Design the cover of a motor's terminal box. The motor's screened cable enters through it.

- The box is cast aluminium, with a flat face 74 mm long and 53 to 58 mm wide. The cover's place is the 50 × 53 mm at its narrow end, round an opening of about 41 × 35 mm, 27 mm deep.
- Four M3 threads, 8 mm deep, lie in that face on a rectangle of 34 × 44 mm. Its middle is the middle of the cover's place.
- An M16 cable gland sits in the middle. Its thread is 8 mm long, and a 4 mm lock nut holds it from inside.
- The cable's screen is earthed in the gland, so the cover must conduct from gland to box.
- A clip further along takes any pull on the cable. The cover carries the gland and withstands its tightening.
- The leads inside carry up to 650 V: no finger may reach them, and a tool must be needed to open the box.
- The box stands inside the pump's case, in dry air. 1,500 are needed a year.

This cover is also part of the earth path, which settles its surface: bare metal, with no paint or anodising under the gland. Bare 5052 aluminium sheet conducts, doesn't rust, and suits the aluminium box.

A flat plate is enough, because the box has all the depth that gland and nut need. I make it 2 mm thick. The gland's 8 mm thread then passes 2 mm of plate and 4 mm of nut, with 2 mm to spare.

The outline is that of the cover's place on the box's face, 50 × 53 mm with 2 mm corners, so no edge stands out and the opening is covered all round. The gland's hole is 16.2 mm wide. Four 3.4 mm holes take M3 screws, which need a key to undo.

The plate is laser-cut, with no tool to pay for at 1,500 a year. Tumbling then takes the burrs off, which would otherwise hold the gland and the box's face apart.

The part in build123d (millimetres):

```python
"""Terminal lid."""

import math
from build123d import *

PUMP_Y = 156
END_T = 34
FRONT_COVER_T = 22
MOTOR_FACE_Y = 26
MOTOR_Y = PUMP_Y - END_T - FRONT_COVER_T
MOTOR_L = MOTOR_Y - MOTOR_FACE_Y
TERMINAL_Z = (-21, 32)
TERMINAL_L = 50
TERMINAL_LID = 2
TERMINAL_MID = (TERMINAL_L / 2 - MOTOR_L, sum(TERMINAL_Z) / 2)
TERMINAL_SCREWS = [(TERMINAL_MID[0] + y, TERMINAL_MID[1] + z) for y in (-17, 17) for z in (-22, 22)]
GLAND_HOLE = 16.2
X, Y, Z = Vector(1, 0, 0), Vector(0, 1, 0), Vector(0, 0, 1)
CUT = Mode.SUBTRACT
SKETCH_PLANES = {"x": (Plane.YZ, X), "y": (Plane.XZ, Y), "z": (Plane.XY, Z)}
CLEAR = {3: 3.4, 4: 4.5, 5: 5.5, 6: 6.6, 8: 9}


def corner(before, point, after, radius):
    """Start, middle and end of the arc that rounds a corner."""
    a, b = (before - point).normalized(), (after - point).normalized()
    half = math.radians(a.get_angle(b)) / 2
    reach = radius / math.tan(half)
    return point + a * reach, point + (a + b).normalized() * (radius / math.sin(half) - radius), point + b * reach


def path(points, radii, closed=False):
    """Straight runs through the points, with an arc at each corner that has a radius."""
    points = [Vector(p) for p in points]
    arcs = [corner(points[k - 1], p, points[(k + 1) % len(points)], r) if r else (p, p, p) for k, (p, r) in enumerate(zip(points, radii))]
    edges = []
    for k, arc in enumerate(arcs):
        if radii[k]:
            edges.append(Edge.make_three_point_arc(*arc))
        onward = arcs[(k + 1) % len(arcs)][0]
        if (closed or k < len(arcs) - 1) and (onward - arc[2]).length > 1e-6:
            edges.append(Edge.make_line(arc[2], onward))
    return Wire(edges)


def outline(*points):
    """A sketch through (u, v) or (u, v, corner radius)."""
    return Face(path([p[:2] for p in points], [p[2] if len(p) > 2 else 0 for p in points], closed=True))


def rect(u0, u1, v0, v1, r=0):
    return outline((u0, v0, r), (u1, v0, r), (u1, v1, r), (u0, v1, r))


def disc(d, u=0, v=0):
    return Pos(u, v) * Face(Wire.make_circle(d / 2))


def discs(d, places):
    return [disc(d, *p) for p in places]


def prism(axis, sketch, start, end, mode=Mode.ADD):
    """Extrudes a sketch, or several, along x (drawn in y, z), y (in x, z) or z (in x, y)."""
    plane, way = SKETCH_PLANES[axis]
    faces = [Pos(way * start) * (plane * face) for face in (sketch if isinstance(sketch, list) else [sketch])]
    extrude(faces, amount=end - start, dir=way, mode=mode)


half = (TERMINAL_Z[1] - TERMINAL_Z[0]) / 2
with BuildPart() as lid:
    prism("z", rect(-TERMINAL_L / 2, TERMINAL_L / 2, -half, half, 2), 0, TERMINAL_LID)
    prism("z", [disc(GLAND_HOLE), *discs(CLEAR[3], [(y - TERMINAL_MID[0], z - TERMINAL_MID[1]) for y, z in TERMINAL_SCREWS])], 0, TERMINAL_LID, CUT)

result = lid.part
```
